- One of two supports that cradle a horizontal header pipe while its upper bosses are welded.
- Pipes: 100 to 250 outside diameter. Bosses hang up to 100 below the pipe, beside the block.
- Below: a flat base plate, 118 along the pipe and 204 across it, 20 thick. Datum: the middle of its top face. Two M10 screws come up through it, 65 either side of the middle, across the pipe.
- Load: the full 250 kg may rest on one block, 2.5 kN down.
- Pipes are lowered by crane and turned in place, so the seat wears.
- 40 a year.

Pipe size sets the vee and the hanging bosses set its height. The mouth is 180 wide and its flanks would meet 62 down, an angle of about 111°. A 250 pipe touches 71 from the middle, well inside the 90 half width.

The block is 160 high, which leaves 100 under the rounded root. A 100 pipe then rides with its underside 109 above the base, so a 100 boss clears.

Each flank takes 2.5/(2 × 0.82) = 1.5 kN along a 40 line. On a 100 pipe that is about 170 MPa of contact pressure. C45 carries this and wears better than mild steel where pipes are turned.

The profile is milled from 40 thick stock. The root has an 11 radius, which a cutter leaves by itself. Flats of 12 finish the top. Two M10 threads, 20 deep, take the screws from below, so nothing stands beside the pipe.

CAD program (FreeCAD, mm):

```python
"""Vee block, drawn on its side: Y is up and Z runs along the pipe. The datum, the middle of the base plate's top face, is at (0, 0, 20)."""

import FreeCAD as App
import Part
from FreeCAD import Vector


def grid(dx, dy, nx=2, ny=2, at=(0, 0)):
    """A centred rectangular pattern."""
    return [(at[0] + (i - (nx - 1) / 2) * dx, at[1] + (k - (ny - 1) / 2) * dy) for i in range(nx) for k in range(ny)]


PITCH = {3: 0.5, 4: 0.7, 5: 0.8, 6: 1, 8: 1.25, 10: 1.5, 12: 1.75, 16: 2}
FIXTURE_L = 204
VEE_T = 40
VEE_H = 160
VEE_DEPTH = 62
VEE_LAND = 12
VEE_SCREWS = grid(0, 130, 1)


def prism(points, t):
    outline = Part.makePolygon([Vector(x, y, 0) for x, y in points + points[:1]])
    return Part.Face(outline).extrude(Vector(0, 0, t))


def holes(shape, places, d, depth):
    return shape.cut([Part.makeCylinder(d / 2, depth, place, Vector(0, 1, 0)) for place in places])


def tapped(shape, places, m, depth):
    """Blind threads, drilled three pitches deeper."""
    shape = holes(shape, places, m, depth)
    return holes(shape, places, m - PITCH[m], depth + 3 * PITCH[m])


half = FIXTURE_L / 2
part = prism([(-half, 0), (half, 0), (half, VEE_H), (half - VEE_LAND, VEE_H), (0, VEE_H - VEE_DEPTH), (VEE_LAND - half, VEE_H), (-half, VEE_H)], VEE_T)
root = Vector(0, VEE_H - VEE_DEPTH, VEE_T / 2)
part = part.makeFillet(11, [e for e in part.Edges if e.CenterOfMass.distanceToPoint(root) < 0.01])
part = tapped(part, [Vector(y, 0, VEE_T / 2 + x) for x, y in VEE_SCREWS], 10, 20)

result = part
Part.show(result)
```
